We need the frame that finishes the top edge of a rescue underwater robot, carries its cover and ends in a tail plane that steadies it in pitch. Datum: centre of the pressure lid's top face, y aft, z up. The lid is 121 mm wide with round ends and 216 mm of straight side. Its joint with the hull, from z -2.5 to -4, must be covered so that no line catches. The lid has M3 threads, 7 deep, at (±49, ±102) and (0, 157). The cover rests at z 4 on a line 119 mm wide. Its five 5 mm pegs stand at (±49, 0), (0, -157) and (±35, 142) and reach down to z 0.7. Water must pass over the lid to cool it. The tail lies above two ducts centred at x ±128, y 155, whose tops are at z -25. Sun, salt water and knocks; 1,200 a year.

The frame bears no pressure, but it lies in the sun and gets knocked, so I mould it in ASA. Ring and tail plane are one piece, and the mould parts along the skirt and the tail.

The ring's flange is 1.8 mm thick and stands on 8 mm feet, which leave 2.2 mm for water over the lid. Its skirt reaches down to z -4 and covers the joint, with 1.15 to 1.25 mm of play round the lid. This slit is the water's way in under the cover; with a close fit of 0.15 mm hardly any would pass over the lid to cool it. Nor does a close fit suit a moulding that goes round a lid 337 mm long: the play at both ends would come to 0.3 mm, and 15 K of cooling alone shortens the ASA by 0.36 mm more than the aluminium. Here it comes to 2.3 mm, which leaves 1.9 mm for the spread of the moulding. No rope gets into so narrow a slit, but a thin fishing line can. Tabs of 17 mm diameter carry the five screws and take the cover's pegs. The peg holes are 5.5 mm, so that two long mouldings still go together.

The tail plane is 3.5 mm thick and about 168 mm wide, with a swallow-tailed end. Its underside lies 9 mm below the lid's top, well clear of the ducts, and the plane rises into the ring with radii of 11 and 12 mm, so that a knock on the tail does not meet a sharp corner.

The model, in build123d:

```python
"""Deck frame. The origin lies 34.5 mm below the centre of the lid's top face; y points aft, z up."""

from math import radians, sin, tan
from build123d import *

HALF = 108  # half the straight length of the sides
POSTS_Y = (-102, -34, 34, 102)
LID_TOP = 34.5
DECK_SCREWS = [(s * 49, y) for s in (1, -1) for y in (POSTS_Y[0], POSTS_Y[-1])] + [(0, HALF + 49)]
DECK_TOP, DECK_UNDER, TAIL_TOP, TAIL_T = 38.5, 36.7, 29, 3.5
DECK_RING = [(55, DECK_UNDER), (61.6, DECK_UNDER), (61.75, 30.5), (63.5, 30.5), (63.3, DECK_TOP, 1.8), (55, DECK_TOP)]  # the skirt stands clear of the lid, for cooling water and for shrinkage
TAIL_SECTION = [(62, 33), (66, TAIL_TOP - TAIL_T, 11), (140, TAIL_TOP - TAIL_T), (140, TAIL_TOP), (68, TAIL_TOP, 12), (62, 37.5)]
TAIL_EDGE = [(0, 62), (62.4, 62), (63.6, 84, 45), (84, 112, 14), (81.5, 214, 6), (44, 186, 60), (0, 186)]  # port half, in plan
PEGS = [(49, 0), (-49, 0), (0, -HALF - 49), (35, 142), (-35, 142)]
UP, DOWN = (Align.CENTER, Align.CENTER, Align.MIN), (Align.CENTER, Align.CENTER, Align.MAX)
CUT = Mode.SUBTRACT


def outline(points, plane=Plane.XY):
    """A face through corners (u, v), rounded corners (u, v, radius) and arcs (u, v, "via")."""
    spots, stops = [Vector(p[0], p[1]) for p in points], []
    for k, p in enumerate(points):
        before, here, after = spots[k - 1], spots[k], spots[(k + 1) % len(points)]
        if len(p) == 2:
            stops.append([here])
        elif p[2] == "via":
            stops.append([before, here, after])
        else:
            a, b = (before - here).normalized(), (after - here).normalized()
            half = radians(a.get_angle(b)) / 2
            stops.append([here + a * (p[2] / tan(half)), here + (a + b).normalized() * (p[2] / sin(half) - p[2]), here + b * (p[2] / tan(half))])
    edges = []
    for stop, following in zip(stops, stops[1:] + stops[:1]):
        if len(stop) == 3:
            edges.append(Edge.make_three_point_arc(*stop))
        if (following[0] - stop[-1]).length > 1e-6:
            edges.append(Edge.make_line(stop[-1], following[0]))
    face = Face(Wire(edges))
    return plane * (face if face.normal_at().Z > 0 else -face)


def section(points):
    """Half a section about the z axis, from (radius, z)."""
    return outline(points, Plane.XZ)


def both_sides(half):
    """An outline from its port half."""
    return [p for p in half if p[0]] + [(-p[0], *p[1:]) for p in half[::-1] if p[0]]


def stadium(points):
    """A section led round the hull's plan: two straight sides and two half turns."""
    with BuildPart() as body:
        for turn in (Rot(0, 0, 0), Rot(0, 0, 180)):
            extrude(turn * Pos(0, HALF, 0) * section(points), amount=2 * HALF)
            add(turn * Pos(0, HALF, 0) * Solid.revolve(section(points), 180, Axis.Z))
    return body.part


with BuildPart() as tail:
    add(stadium(TAIL_SECTION))
    extrude(outline(both_sides(TAIL_EDGE), Plane.XY.offset(20)), amount=20, mode=Mode.INTERSECT)
with BuildPart() as deck:
    add(stadium(DECK_RING))
    add(tail.part)
    with BuildSketch(Plane.XY.offset(DECK_UNDER)):  # tabs under the cover
        with Locations(DECK_SCREWS + PEGS):
            Circle(8.5)
    extrude(amount=DECK_TOP - DECK_UNDER)
    with Locations([(x, y, LID_TOP) for x, y in DECK_SCREWS + PEGS]):
        Cone(4, 4.1, DECK_UNDER - LID_TOP, align=UP)
    with Locations([(x, y, DECK_TOP) for x, y in DECK_SCREWS]):
        Cylinder(1.7, 5, align=DOWN, mode=CUT)
    with Locations([(x, y, DECK_TOP) for x, y in PEGS]):
        Cylinder(2.75, 5, align=DOWN, mode=CUT)

result = deck.part
```
